This piece is the backbone of a small racing quadcopter: it carries four motors, the boards, the roof and the battery. Datum: centre of the board square, x right, y forward.
- Motors at (±75, ±77), each pushing up with 15.7 N. M3 screws from below: two on a 19 mm circle at 45 and 225 degrees to the outward arm line, two on a 16 mm circle at 135 and 315.
- Each motor's shaft end and clip, 7 mm across, reach 2 mm below its seat.
- Boards: M3 on a 30.5 mm square.
- Roof posts: M3 at (±13.6, 41.2) and (±10.6, -35.4).
- Battery carrier: M3 screws from below at (±21.3, ±21.8).
- Upright plates have feet 2 x 6 mm, 4 deep: at (±10.5, 32) for a 19 mm camera or (±14.5, 32) for a 25 mm one, long in y; at (0, -31.4), long in x.
- Flat top; frequent crashes; every gram counts.
- 2,000 a year.

Stiff arms at low mass are the problem. I rout one X from 5 mm aluminium 7075-T6, with arms 10 mm wide, so no joint crosses the load path.

The top must stay flat, so weight comes out from below. Each arm has a pocket 4 mm deep that widens from 3.4 to 7 mm toward the motor, leaving thicker walls where the bending moment is larger. It saves about 55 x 5.2 x 4 mm, or 3 g an arm. Nose and tail are pocketed to a 1 mm skin.

A window opens the middle and leaves 7 x 5 mm bars at the waist: 15.7 x 77 / 29.2 = 41 MPa, far below yield at about 500.

Motor seats are 2 mm thick inside a full-height rim, which shelters the screw heads. An 8 mm hole clears each shaft clip. The slots for the feet are 0.1 mm larger than the feet, with drilled corners so that square feet fit. Holes of 4.2 mm take clinch nuts for the battery screws.

The model, in build123d:

```python
"""Bottom plate."""

from functools import cache
from math import atan2, cos, degrees, hypot, radians, sin, tan
from build123d import *

MOTOR_X, MOTOR_Y = 75, 77
ARM_LENGTH, ARM_ANGLE = hypot(MOTOR_X, MOTOR_Y), degrees(atan2(MOTOR_Y, MOTOR_X))
PLATE_T = 5
M3_CLEAR = 3.2
POSTS = [(side * x, y) for x, y in ((13.6, 41.2), (10.6, -35.4)) for side in (-1, 1)]
STACK_PITCH = 30.5  # standard 30.5 x 30.5 M3 board pattern
COLUMNS = [(sx * STACK_PITCH / 2, sy * STACK_PITCH / 2) for sx in (-1, 1) for sy in (-1, 1)]
ROOT_NUT_R = 30.5
PRESS_NUT_HOLE = 4.2
WAIST_X, NOSE_X, TAIL_X = 19.5, 17.6, 15
ARM_EDGE = [(30, 6.5, 20), (44, 5, 60), (90, 5, 5)]  # along the arm, half width, corner radius
PAD_EDGE = [(-9.8, 12.7, 6), (-1, 10.5, 8), (5.1, 10.5, 4), (9.2, 14.6, 1.5), (14.6, 9.2, 1.5), (10.5, 5.1, 4)]  # from the motor's axis
NOSE_EDGE = [(NOSE_X, 26.6, 2.5), (NOSE_X, 45.2, 4), (10.6, 45.2, 2), (7.8, 36.6, 2)]
TAIL_EDGE = [(TAIL_X, -24.2, 4.5), (TAIL_X, -39.8, 4), (8.5, -39.8, 3), (5, -34.8, 3)]
TAIL_WINDOW = (13, 6, -24.5)  # width, length, y
MOTOR_HOLES = [(d / 2 * cos(radians(a)), d / 2 * sin(radians(a))) for d, a in ((19, 45), (16, 135), (19, 225), (16, 315))]  # standard 16 x 19 M3 pattern
CLIP_RELIEF = 8
SKIN_T, MOTOR_SEAT_T, POCKET_R = 1, 2, 1.6  # the bottom plate is pocketed from below: what stays over a pocket and under a motor, and the least corner
ARM_POCKET = [(36, 1.7, POCKET_R), (91, 3.5, POCKET_R)]  # as ARM_EDGE; the walls thicken toward the root, with the bending moment
MOTOR_POCKET = [(-15.3, 4.8, POCKET_R), (-9.4, 11.3, 4.8), (-1.1, 9.3, 9), (5.6, 9.3, 5), (9.2, 12.9, POCKET_R), (12.9, 9.2, POCKET_R), (9.3, 5.6, 5)]  # as PAD_EDGE
NOSE_POCKET = [(9.5, 19.5, POCKET_R), (16, 27.3, POCKET_R), (7.8, 27.3, POCKET_R), (7.8, 35.4, POCKET_R)]
TAIL_POCKET = [(7.7, -20, POCKET_R), (13.5, -26, 2), (13.5, -31.8, POCKET_R), (7.7, -31.8, POCKET_R)]
STACK_WINDOW = [(7.5, -17, 3), (12.5, -10, 3), (12.5, 10, 3), (8.5, 15, 3)]  # under the speed controller; a ring of full thickness joins the arms
TAB_T = 2
FOOT_L = 6
TAB_PLAY = 0.1
SLOT_W = TAB_T + TAB_PLAY
CORNER_HOLE = 1  # drilled at each corner of a mortise, so that the foot bears on its flat ends
CAMERA_SLOTS = [10.5, 14.5]  # side plates inside for a 19 mm camera; changed over and outside, with a longer cross post, for a 25 mm one
BULKHEAD_Y = -31.4
CAMERA_Y = 32
ROTORS = {  # side, end, hand (1 anticlockwise), angle of a blade, angle of a spoke
    "front left": (-1, 1, -1, 7, 12), "front right": (1, 1, 1, 96, 0), "rear right": (1, -1, -1, 108, 6), "rear left": (-1, -1, 1, 103, 60)}


def on_arm(along, across):
    """A point of the front right arm."""
    return tuple(Vector(along, across).rotate(Axis.Z, ARM_ANGLE))[:2]


def both_sides(half):
    """Corners of an outline from those of its right half."""
    return half + [(-x, y, r) for x, y, r in reversed(half) if x]


def both_flanks(half):
    """Corners of an outline along an arm, from those of its left half."""
    return half + [(s, -t, r) for s, t, r in reversed(half)]


def outline(corners):
    """A face of straight edges through corners (x, y, radius)."""
    points, edges, ends = [Vector(x, y) for x, y, _ in corners], [], []
    for k, (here, (*_, r)) in enumerate(zip(points, corners)):
        a, b = (points[k - 1] - here).normalized(), (points[(k + 1) % len(points)] - here).normalized()
        cut = r / tan(radians(a.get_angle(b)) / 2)
        ends.append((here + a * cut, here + b * cut))
        if r:
            edges.append(Edge.make_tangent_arc(ends[-1][0], -a, ends[-1][1]))
    face = Face(Wire(edges + [Edge.make_line(ends[k - 1][1], ends[k][0]) for k in range(len(ends))]))
    return face if face.normal_at().Z > 0 else -face


def mirrored(x, y):
    return [(-x, y), (x, y)]


ROOT_NUTS = [(sx * on_arm(ROOT_NUT_R, 0)[0], sy * on_arm(ROOT_NUT_R, 0)[1]) for sx, sy, *_ in ROTORS.values()]
ARMS = [Location((sx * MOTOR_X, sy * MOTOR_Y, 0), (0, 0, degrees(atan2(sy * MOTOR_Y, sx * MOTOR_X)))) for sx, sy, *_ in ROTORS.values()]
PAD_HOLES = [tuple((arm * Pos(x, y)).position)[:2] for arm in ARMS for x, y in MOTOR_HOLES]
MORTISES = [*[(*p, SLOT_W, FOOT_L + TAB_PLAY) for x in CAMERA_SLOTS for p in mirrored(x, CAMERA_Y)], (0, BULKHEAD_Y, FOOT_L + TAB_PLAY, SLOT_W)]  # x, y, width, length
ARM_POCKETS = [(both_flanks([(s - ARM_LENGTH, t, r) for s, t, r in ARM_POCKET]), PLATE_T - SKIN_T), (both_flanks(MOTOR_POCKET), PLATE_T - MOTOR_SEAT_T)]  # corners from the motor's axis, depth
BODY_POCKETS = [both_sides(NOSE_POCKET), TAIL_POCKET, [(-x, y, r) for x, y, r in TAIL_POCKET]]


@cache
def make_bottom_plate():
    edge = ARM_EDGE + [(ARM_LENGTH + s, t, r) for s, t, r in PAD_EDGE]
    arm = [(*on_arm(s, -t), r) for s, t, r in edge] + [(*on_arm(s, t), r) for s, t, r in reversed(edge[1:])]
    quarter = [(WAIST_X, 9.8, 2)] + arm
    half = TAIL_EDGE[::-1] + [(x, -y, r) for x, y, r in reversed(quarter)] + quarter + NOSE_EDGE
    with BuildPart() as plate:
        with BuildSketch():
            add(outline(both_sides(half)))
            add(outline(both_sides(STACK_WINDOW)), mode=Mode.SUBTRACT)
            with Locations((0, TAIL_WINDOW[2])):
                RectangleRounded(*TAIL_WINDOW[:2], 2, mode=Mode.SUBTRACT)
            for x, y, width, length in MORTISES:
                with Locations((x, y)):
                    Rectangle(width, length, mode=Mode.SUBTRACT)
                    with GridLocations(width, length, 2, 2):
                        Circle(CORNER_HOLE / 2, mode=Mode.SUBTRACT)
        extrude(amount=PLATE_T)
        for corners, depth in ARM_POCKETS:
            with BuildSketch():
                with Locations(ARMS):
                    add(outline(corners))
            extrude(amount=depth, mode=Mode.SUBTRACT)
        with BuildSketch():
            add([outline(corners) for corners in BODY_POCKETS])
        extrude(amount=PLATE_T - SKIN_T, mode=Mode.SUBTRACT)
        with Locations(PAD_HOLES + POSTS + COLUMNS):
            Hole(M3_CLEAR / 2)
        with Locations(ROOT_NUTS):
            Hole(PRESS_NUT_HOLE / 2)
        with Locations(ARMS):
            Hole(CLIP_RELIEF / 2)
    return plate.part


result = make_bottom_plate()
```
